The palm joins a small robot's forearm to its gripper and carries the servo that works it. From the elbow axis, y forward and z up, two forearm cheeks hold it at x ±15, with pockets 2.9 × 6.3 mm and 2.2 deep centred at y 28.5, z ±6.5, and a 2 mm screw each at y 29.6, z 0. At full fold the upper arm, 28.8 mm wide, lies between the cheeks: its middle line runs from the elbow axis forward and down, 54° below y, and it reaches 14.5 mm to each side of that line, and 21 mm round a point 8 mm along it. The servo's output is at x 6.5, y 43; its case, 22.8 × 12.2 mm and centred at x 1, ends at z −3.5 and its gear covers at z 0.5, and its 2.5 mm ears have their tops at z −7.8, with holes 27.8 apart. The horn on its output has a 7 mm hub that reaches down to z 1. Three links 4.8 mm thick turn just above z 2.2 on M3 screws with 4.5 mm sleeves 6 long, at x −6.5, y 43 and x ±7.5, y 61. The servo stalls at 0.15 N m. It works indoors, away from the warm motors, and 100 are made each year.

Everything hangs from one plate, 4.4 mm thick and ending at z 2, with the links above and the servo below. Two legs reach down to the servo's ears. At stall each ear screw takes about 0.15/0.0278 = 5.4 N.

PLA is stiff and no stepper is mounted here. The palm is printed standing on its back plate, whose tenons fit the cheeks' pockets.

Pads 0.2 mm high keep the links off the plate. Each sleeve stands 1 mm deep in a seat and 5 mm above its pad, so a 4.8 mm link keeps 0.2 mm of end play with the screw tight.

Nuts sit in hexagons underneath. The one at x −6.5 lies over the servo, so its seat is 2.2 mm deep instead of 1.4. That leaves 0.9 mm to the case, which keeps the nut in. The back plate's lower rear corner is cut away.

The model, in FreeCAD:

```python
"""Palm."""

import math

import FreeCAD as App
import Part
from FreeCAD import Vector

PLAY = 0.15  # a side, round the nuts
M3_CLEAR = 3.3
TAP2_PILOT = 1.6
NUT_AF = 5.5
SERVO_L = 22.8
SERVO_W = 12.2
SERVO_UP = 6.8
SERVO_END = 5.9
SERVO_EAR_T = 2.5
SERVO_HOLES = 27.8
COLLAR_D, COLLAR_H, LOBE_D, LOBE_AT = 11.6, 4, 5.6, 6
HORN_HUB = 7
SERVO_MID = SERVO_END - SERVO_L / 2
FORE_IN = 15
FORE_H = 31
FORE_FRONT = 32
PLATE_T = 4.8
PLATE_BACK = FORE_FRONT - PLATE_T
FORE_SCREW_Y = FORE_FRONT - PLATE_T / 2
PLATE_RELIEF = (3.4, 4.8)  # clears the folded upper arm
TENON, TENON_Z = (2, 2.6, 6), 6.5
PALM_W, PALM_LOW, PALM_TOP, TONGUE_W, TONGUE_END, TONGUE_R = 34, -2.4, 2, 24, 65.3, 3.5
SERVO_Z = -10.3
PIVOT_NUT_SUNK = 1.4
IDLER_NUT_SUNK = 2.2
REAR_PIVOT, FRONT_PIVOT = (6.5, 43), (7.5, 61)
LEG_END = REAR_PIVOT[1] + SERVO_W / 2
LINK_T = 4.8
LINK_W = 7.6
PALM_SLEEVE_L = 6
SLEEVE_SEAT = 4.7
END_PLAY, PAD_H = 0.2, 0.2
PALM_SLEEVE_Z = PALM_TOP + PAD_H + LINK_T + END_PLAY - PALM_SLEEVE_L


def both(x, *rest):
    return [(x, *rest), (-x, *rest)]


def prism(corners, direction):
    return Part.Face(Part.makePolygon(corners + corners[:1])).extrude(direction)


def cylinders(radius, height, places, z):
    return [Part.makeCylinder(radius, height, Vector(x, y, z)) for x, y in places]


def nut_room(place, depth, rotation=0):
    radius = (NUT_AF / 2 + PLAY) / math.cos(math.pi / 6)
    angles = [math.radians(rotation + 60 * i) for i in range(6)]
    corners = [Vector(place[0] + radius * math.cos(a), place[1] + radius * math.sin(a), PALM_LOW) for a in angles]
    return prism(corners, Vector(0, 0, depth))


ear_top, case_top = SERVO_Z + SERVO_EAR_T, SERVO_Z + SERVO_UP
servo_x, servo_y = REAR_PIVOT[0] + SERVO_MID, REAR_PIVOT[1]
pivots = [(-REAR_PIVOT[0], servo_y), *both(*FRONT_PIVOT)]

# back plate
profile = [(PLATE_BACK, FORE_H / 2), (PLATE_BACK, PLATE_RELIEF[1] - FORE_H / 2), (PLATE_BACK + PLATE_RELIEF[0], -FORE_H / 2),
           (FORE_FRONT, -FORE_H / 2), (FORE_FRONT, FORE_H / 2)]
palm = prism([Vector(-FORE_IN, y, z) for y, z in profile], Vector(2 * FORE_IN, 0, 0))
tenon_l = 2 * (FORE_IN + TENON[0])
tenons = [Part.makeBox(tenon_l, TENON[1], TENON[2], Vector(-tenon_l / 2, PLATE_BACK, z - TENON[2] / 2))
          for z in (TENON_Z, -TENON_Z)]
palm = palm.fuse(tenons).removeSplitter()

# servo bracket
half = [(FORE_IN, FORE_FRONT), (PALM_W / 2, FORE_FRONT + 4), (PALM_W / 2, LEG_END)]
outline = half + [(-x, y) for x, y in reversed(half)]
bracket = prism([Vector(x, y, ear_top) for x, y in outline], Vector(0, 0, PALM_TOP - ear_top))
palm = palm.fuse(bracket).removeSplitter()

# room for an SG90's case
case_l = SERVO_L + 0.5
palm = palm.cut(Part.makeBox(case_l, LEG_END - FORE_FRONT, SERVO_UP,
                             Vector(servo_x - case_l / 2, FORE_FRONT, PALM_LOW - SERVO_UP)))

tongue = Part.makeBox(TONGUE_W, TONGUE_END - LEG_END, PALM_TOP - PALM_LOW, Vector(-TONGUE_W / 2, LEG_END, PALM_LOW))
corners = [e for e in tongue.Edges
           if abs(e.CenterOfMass.y - TONGUE_END) < 0.01 and abs(e.CenterOfMass.x) > 1]
tongue = tongue.makeFillet(TONGUE_R, corners)
palm = palm.fuse(tongue).removeSplitter()

# pads under the links
palm = palm.fuse(cylinders(LINK_W / 2, PAD_H, pivots, PALM_TOP)).removeSplitter()

# seats of the sleeves
palm = palm.cut(cylinders(SLEEVE_SEAT / 2, PALM_SLEEVE_L, pivots, PALM_SLEEVE_Z))

# room for the servo's gear covers
lobe = (REAR_PIVOT[0] - LOBE_AT, REAR_PIVOT[1])
for radius, place in ((COLLAR_D / 2 + 0.4, REAR_PIVOT), (LOBE_D / 2 + 0.3, lobe)):
    palm = palm.cut(cylinders(radius, COLLAR_H + 0.3, [place], case_top))

palm = palm.cut(cylinders(HORN_HUB / 2 + 0.5, PALM_TOP - case_top, [REAR_PIVOT], case_top)
                + cylinders(M3_CLEAR / 2, PALM_TOP - case_top, pivots, case_top))

palm = palm.cut([nut_room(pivot, PIVOT_NUT_SUNK) for pivot in pivots[1:]])
# the idler pivot's nut lies above the servo, which keeps it in its seat
palm = palm.cut(nut_room(pivots[0], IDLER_NUT_SUNK, rotation=90))

servo_screws = [(servo_x + x, servo_y) for x in (SERVO_HOLES / 2, -SERVO_HOLES / 2)]
palm = palm.cut(cylinders(TAP2_PILOT / 2, 7, servo_screws, ear_top))
palm = palm.cut([Part.makeCylinder(TAP2_PILOT / 2, 7, Vector(side * FORE_IN, FORE_SCREW_Y, 0), Vector(-side, 0, 0))
                 for side in (1, -1)])

result = palm.removeSplitter()
Part.show(result)
```
